The moving head of an animal figure has a welded steel skull. Its top plate is held at the rear by two upright cheeks; at the front it needs a support on each side, down to the front tube.

Requirements, with x forward and z up from the middle of the front tube's upper face:
- the foot stands on that face, which is level and 25 mm wide, its two 4 mm corner radii included, at x = 0;
- the head end meets the level underside of the 3 mm top plate at x = −95.5, z = 317.5 mm;
- balance springs pull the top plate backward, and up to 400 N of that can reach each support at its upper end;
- the head is lifted by a motor at every nod, so keep it light;
- yearly need: 40.

Foot and top fix a straight line 331.6 mm long that leans back by 16.7°. Both faces it meets are level, so the two saw cuts are parallel, each 16.7° off square, and the part needs no other work.

The section follows from the pull. In the worst case the rest of the skull gives no help and the brace stands as a cantilever: 400 × 0.3175 = 127 Nm. Square tube of 25 × 25 × 2 mm then sees about 107 MPa, well below the 235 MPa of mild steel. It is also as wide as the front tube. Cut aslant, its foot is 26.1 mm long, so the front and rear walls, which carry the bending, come over that tube's rounded corners: the weld must run all round the foot and fill the gaps under these two walls.

A flat bar would be as easy to cut, but would be weak against sideways knocks at the top plate. The tube is stiff both ways at under half a kilogram.

CAD program (build123d, mm):

```python
"""Skull brace, drawn lying down: X runs up the brace from the middle of its foot, and Y points to its rear."""

import math
from build123d import *

BASE_TUBE, FRAME_TUBE, LIGHT_TUBE = (80, 2), (40, 2), (25, 2)
RAIL_TUBE, CAGE_TUBE = (FRAME_TUBE[0], 1.5), (LIGHT_TUBE[0], 1.5)  # thinner, for the lower rails and the upper frame
PLATE = 5
THICK = 8
BASE_L, BASE_W = 1600, 680
BASE_TOP, POST_Y = BASE_TUBE[0], (BASE_W - BASE_TUBE[0]) / 2
FRAME_Z, RAIL_Y, SHOULDER_X, HIP_X, CROSS_X = 1090, 100, -440, -1450, -700
FRAME_LOW, FRAME_TOP = FRAME_Z - FRAME_TUBE[0] / 2, FRAME_Z + FRAME_TUBE[0] / 2
UPPER_TOP, UPRIGHT_X, UPPER_END = 1430, -800, -1660
UPPER_LOW = UPPER_TOP - CAGE_TUBE[0]
POSTS = {"left fore": ((-40, BASE_TOP), (-40, 400), (SHOULDER_X, FRAME_LOW), 1), "right fore": ((-600, BASE_TOP), (-400, 360), (SHOULDER_X, FRAME_LOW), -1),
         "left hind": ((-1560, BASE_TOP), (-1560, 400), (HIP_X, FRAME_LOW), 1), "right hind": ((-1100, BASE_TOP), (-1110, 400), (HIP_X, FRAME_LOW), -1)}
FLANGE_SIDE = 108
FLANGE_H = 40
TURN_X = -260
TURN_COLLAR = 6
SPINE_X = (-450, -205)
ARM_TOP = FRAME_TOP + FRAME_TUBE[0]
YOKE_Z = ARM_TOP + PLATE + FLANGE_H + TURN_COLLAR
YOKE_TOP = YOKE_Z + THICK
MAST_X = -562.5
SPRING_BEAM_X = -710
SPRING_Z = 1480
SPRING_BEAM_L = 180
SKULL_Z = 1190
SKULL_Y = 125
SKULL_BACK = -190
SKULL_FRONT_X = 317.5
SKULL_TOP = SKULL_Z + LIGHT_TUBE[0] / 2
SKULL_IN, SKULL_OUT = SKULL_Y - LIGHT_TUBE[0] / 2, SKULL_Y + LIGHT_TUBE[0] / 2
WEB_FRONT = SKULL_FRONT_X - LIGHT_TUBE[0] / 2
CROWN_Z = 1520
BRACE_X = 222
TAIL_STUB = (-1745, -1695)


def polar(start, length, angle):
    return start[0] + length * math.cos(math.radians(angle)), start[1] + length * math.sin(math.radians(angle))


def slope(a, b):
    return math.degrees(math.atan2(b[1] - a[1], b[0] - a[0]))


ARM_FRONT, ARM_BACK = TURN_X + FLANGE_SIDE / 2, CROSS_X - FRAME_TUBE[0] / 2
BRACE = (SKULL_FRONT_X, SKULL_TOP), (BRACE_X, CROWN_Z)


def post_cuts(name):
    foot, knee, top, _ = POSTS[name]
    shin, thigh = slope(foot, knee), slope(knee, top)
    return {f"{name} shin": (FRAME_TUBE, math.dist(foot, knee), shin - 90, (shin - thigh) / 2),
            f"{name} thigh": (FRAME_TUBE, math.dist(knee, top), (thigh - shin) / 2, thigh - 90)}


TUBES = {
    "base rail": (BASE_TUBE, BASE_L - BASE_TUBE[0], 45, -45),
    "base bar": (BASE_TUBE, BASE_W - BASE_TUBE[0], 45, -45),
    **{part: cut for name in POSTS for part, cut in post_cuts(name).items()},
    "girdle bar": (FRAME_TUBE, 2 * POST_Y + FRAME_TUBE[0], 0, 0),
    "lower rail": (RAIL_TUBE, SHOULDER_X - HIP_X - FRAME_TUBE[0], 0, 0),
    "lower cross": (FRAME_TUBE, 2 * RAIL_Y - FRAME_TUBE[0], 0, 0),
    "neck arm": (FRAME_TUBE, ARM_FRONT - ARM_BACK, 0, 0),
    "upright": (CAGE_TUBE, UPPER_LOW - FRAME_TOP, 0, 0),
    "upper rail": (CAGE_TUBE, UPRIGHT_X + CAGE_TUBE[0] / 2 - UPPER_END, 0, 0),
    "upper cross": (CAGE_TUBE, 2 * RAIL_Y - CAGE_TUBE[0], 0, 0),
    "tail stub": (FRAME_TUBE, TAIL_STUB[1] - TAIL_STUB[0], 0, 0),
    "mast": (LIGHT_TUBE, SPRING_Z - LIGHT_TUBE[0] / 2 - YOKE_TOP, 0, 0),
    "yoke spine": (FRAME_TUBE, SPINE_X[1] - SPINE_X[0], 0, 0),
    "spring arm": (LIGHT_TUBE, MAST_X - SPRING_BEAM_X, 0, 0),
    "spring beam": (LIGHT_TUBE, SPRING_BEAM_L, 0, 0),
    "spring bar": (LIGHT_TUBE, 2 * (SKULL_IN - PLATE), 0, 0),
    "skull rail": (LIGHT_TUBE, WEB_FRONT - SKULL_BACK, 0, 0),
    "skull cross": (LIGHT_TUBE, 2 * SKULL_IN, 0, 0),
    "skull front": (LIGHT_TUBE, 2 * SKULL_OUT, 0, 0),
    "skull brace": (LIGHT_TUBE, math.dist(*BRACE), slope(*BRACE) - 90, slope(*BRACE) - 90),
}
name = "skull brace"

(side, wall), length, start, end = TUBES[name]
with BuildPart() as tube:
    with BuildSketch(Plane.YZ.offset(-side)):
        RectangleRounded(side, side, 2 * wall)
        RectangleRounded(side - 2 * wall, side - 2 * wall, wall, mode=Mode.SUBTRACT)
    extrude(amount=length + 2 * side)
    split(bisect_by=Plane((0, 0, 0), z_dir=(*polar((0, 0), 1, -start), 0)), keep=Keep.TOP)
    split(bisect_by=Plane((length, 0, 0), z_dir=(*polar((0, 0), 1, -end), 0)), keep=Keep.BOTTOM)

result = tube.part
```
